- Top section of a gantry's corner post. Heights count from its lower end.
- Below: a post of 152.4 mm square tube, 6.35 mm wall. Internal plates join the two, with M10 threads 38 mm either side of each wall's middle at 25, 125 and 225 mm.
- Above: a 4.8 mm cap whose top lies at 900 mm.
- Welded to it: on the inner side a lower chord from 64 to 102 mm, a brace from 601 to 645 mm and a cross beam from 646 to 900 mm; on the outer side a 9.5 mm gusset from 200 to 820 mm.
- An end block on the outer side, held by two M6 screws at 843 and 878 mm.
- Crash load: 6.2 kN sideways at 773 mm; bending grows from 7.4 kNm at the lower end to 12.2 kNm there.
- One design for all four corners; 100 a year.

The head continues the post, so it is cut from the same 152.4 x 6.35 mm tube: the walls line up and the internal plates lie flat in both halves. The section modulus is about 167,000 mm³, so 12.2 kNm gives 73 MPa, well inside mild steel.

Length is 900 less the cap, 895.2 mm. The saw gives the form and everything else is drilling. Two opposite walls carry all three rows of 11 mm holes. The other two have only the rows at 25 and 125 mm: on the outer wall the gusset covers the third and no screw could go in, and the inner wall matches it.

The end block's two M6 threads are cut straight into the wall, which at 6.35 mm gives one diameter of thread. Every head gets them, so one part fits any corner. It is painted with the frame it is welded into.

The model, in CadQuery:

```python
"""Post head."""

import cadquery as cq


def grid(us, vs):
    return [(u, v) for u in us for v in vs]


def pair(half):
    return (-half, half)


T5 = 4.76
INCH = 25.4
CLEAR = {3: 3.4, 4: 4.5, 5: 5.5, 6: 6.6, 8: 9, 10: 11, 12: 13.5, 16: 17.5}  # ISO 273 medium
PORTAL_Z = 4200
POST, POST_WALL, POST_R = 6 * INCH, 6.35, 12
SPLICE_Z = 3300  # the post is split here; the splice rows count from it
SPLICE_ROWS, SPLICE_HALF = (-225, -125, -25, 25, 125, 225), 38
HEAD_L = PORTAL_Z - T5 - SPLICE_Z
END_BLOCK_ROWS = (-57, -22)  # from the top of the cap


def holes(plane, d, at, both=False):
    """A hole of a thread's own size is tapped."""
    return cq.Workplane(plane).pushPoints(at).circle(d / 2).extrude(POST, both=both)


def box_tube(length, w, h, wall, r):
    outer = cq.Workplane("XY").rect(w, h).extrude(length).edges("|Z").fillet(r)
    inner = (
        cq.Workplane("XY")
        .rect(w - 2 * wall, h - 2 * wall)
        .extrude(length)
        .edges("|Z")
        .fillet(r - wall)
    )
    return outer.cut(inner)


def splice_holes(body, rows):
    """The faces toward y go without the top row: the gusset covers it on the outer one, toward -y, and the inner one matches."""
    lower_rows = [z for z in rows if z < SPLICE_ROWS[-1]]
    return (
        body
        .cut(holes("YZ", CLEAR[10], grid(pair(SPLICE_HALF), rows), both=True))
        .cut(holes("XZ", CLEAR[10], grid(pair(SPLICE_HALF), lower_rows), both=True))
    )


head = box_tube(HEAD_L, POST, POST, POST_WALL, POST_R)
head = splice_holes(head, SPLICE_ROWS[3:])
head = head.cut(holes("XZ", 6, [(0, PORTAL_Z - SPLICE_Z + z) for z in END_BLOCK_ROWS]))

result = head
```
